Four of these hold a controller in a door, one in each corner of a square cutout; that makes 80,000 a year.

Datum: the screw's axis. The cutout's edges run at x = 2 and y = 2 mm, with sheet beyond them, 1 to 3 mm thick. The clamp bears on the back of that sheet. The controller's case has sides at x = 1.25 and y = 1.25 mm, its corner hollowed to 3.9 mm from the axis.

An M3 screw pulls the clamp forward through a spring washer, 7 mm across and 0.5 mm thick. The screw has a neck, 2.2 mm in diameter and 3.5 mm long, under its 5.6 mm head. It turns in a brass insert in the controller, whose 7 mm flange bears on the front of the sheet. Screw, washer and clamp must stay together as one unit when taken off, and the clamp must not spin while the screw is tightened. Pushing in a cable plug adds up to 27 N at one clamp. The cabinet is dry but unheated.

The screw stands in the open corner of the cutout, so a plain bar on one edge would tip. I make the clamp a corner plate that rests on both edges, overlapping the sheet by 2.5 mm. Its ends reach back to -6 mm. A line joining their inner contact points passes 2.8 mm behind the axis, so the pull falls inside the support.

The inner side runs close to the case, about 0.25 mm away at the nearest, and that stops it turning.

The hole is tapped M3. Once the screw has been driven through, its neck spins freely and the thread keeps the set together.

DC01 steel 1.5 mm thick gives three threads. The clamp spans from one edge to the other, so its weak section runs through the hole from the cutout's corner towards the case. There 6.2 mm of width remains, and half of 27 N at a lever of 2.8 mm bends it to about 16 MPa. Tightening adds far more: 0.2 N·m pulls about 330 N, which the head spreads so that the lever drops to 1.4 mm, and that makes about 100 MPa. DC01 may yield at 140 MPa. At 0.5 N·m the same sum gives about 250 MPa and the clamp may bend, so the fitting instructions must limit the screw to 0.2 N·m. At 80,000 a year a progressive die pierces and blanks it. Tapping, tumbling and zinc plating follow.

The model, in CadQuery:

```python
"""Panel clamp. Bridges a corner of the cutout and pinches the panel on the insert's flange; the case keeps it from turning."""

import cadquery as cq

CLAMP_T = 1.5
CLAMP_THREAD = 3
CLAMP_OUTLINE = [(4.5, 4.5, 2), (-6, 4.5, 1), (-6, 1.5, 1), (-2.6, -2.6, 8), (1.5, -6, 1), (4.5, -6, 1)]  # x, y, corner radius

clamp = (
    cq.Workplane("XY")
    .polyline([(x, y) for x, y, _ in CLAMP_OUTLINE])
    .close()
    .moveTo(0, 0)
    .circle(CLAMP_THREAD / 2)
    .extrude(CLAMP_T)
)
for x, y, radius in CLAMP_OUTLINE:
    corner = cq.selectors.NearestToPointSelector((x, y, CLAMP_T / 2))
    clamp = clamp.edges("|Z").edges(corner).fillet(radius)

result = clamp
```
